Rain and hose water must stay out of a 150 × 600 mm service opening in a robot's flat deck, which a mechanic opens to reach the fuses. Measured from the deck's top, a rim of 154 × 604 mm outside stands 14 mm high round the opening, and eight M5 posts, threaded right through and open below the deck, end at 18 mm; they stand 89 mm either side of the long centre line, at 90 and 270 mm either side of the short one. A 6 mm foam seal of 166 × 616 mm goes between cover and rim, neighbouring equipment leaves 105 mm either side of the long centre line, nobody steps on the cover, and 20 are needed a year.

The cover sits on the posts, so its underside is 18 mm above the deck. The rim then sinks 2 mm into the 6 mm foam, a third of its thickness, however hard the screws are tightened.

A flat plate would let a hose jet strike the foam from the side. All four edges are therefore bent down into a skirt that ends 6 mm above the deck, 8 mm below the rim's top, and leaves a gap for water to drain.

The outside is 200 × 640 mm. That takes in the posts and stays 5 mm inside the space on either side. The eight 5.5 mm holes lie outside the rim, so water that creeps between cover and post runs onto the deck. Water that follows a screw's thread would run down through the open post and drip below the deck, so each screw goes in with medium thread locker, fresh every time the cover is shut, which seals the thread.

It is laser-cut from 2 mm S235, bent, and painted against rust. The skirts stop short of the corners, which need no welding. That alone leaves a slot 4 mm wide at each corner, through which a jet can still strike the foam. All four are therefore filled with polyurethane sealant after painting, from the cover's top to the skirt's lower edge, and the sealant cures before the cover is fitted.

The part in CadQuery (millimetres):

```python
"""Deck lid. z = 0 is its underside, 18 above the deck's top; y runs along the opening."""

import cadquery as cq

SHEET = 2
CLEAR = {3: 3.4, 3.5: 3.9, 4: 4.5, 5: 5.5, 6: 6.6, 8: 9, 10: 11, 12: 13.5, 16: 16.4, 22: 22.4}
SIDES = (-1, 1)
LID = (200, 640)
LID_SKIRT = 14
LID_SCREWS = [(s * 89, y) for s in SIDES for y in (-270, -90, 90, 270)]


def fold(plane, u, reach, t):
    """Bent sheet: a top with a skirt down each side, u from the middle, reaching as far both ways across the plane."""
    r = t  # inside the bend
    back = r + t
    foot = t - LID_SKIRT
    return (
        cq.Workplane(plane)
        .moveTo(u, foot)
        .lineTo(u, t - back)
        .tangentArcPoint((-back, back))
        .lineTo(back - u, t)
        .tangentArcPoint((-back, -back))
        .lineTo(-u, foot)
        .lineTo(t - u, foot)
        .lineTo(t - u, -r)
        .tangentArcPoint((r, r))
        .lineTo(u - back, 0)
        .tangentArcPoint((r, -r))
        .lineTo(u - t, foot)
        .close()
        .extrude(reach, both=True)
    )


(x, y), edge = (size / 2 for size in LID), 2 * SHEET + 1  # the skirts end this far from the corners; sealant, not drawn, fills the slots
lid = fold("XZ", x, y - edge, SHEET).union(fold("YZ", y, x - edge, SHEET))
screws = cq.Workplane("XY").pushPoints(LID_SCREWS).circle(CLEAR[5] / 2).extrude(SHEET)

result = lid.cut(screws)
```
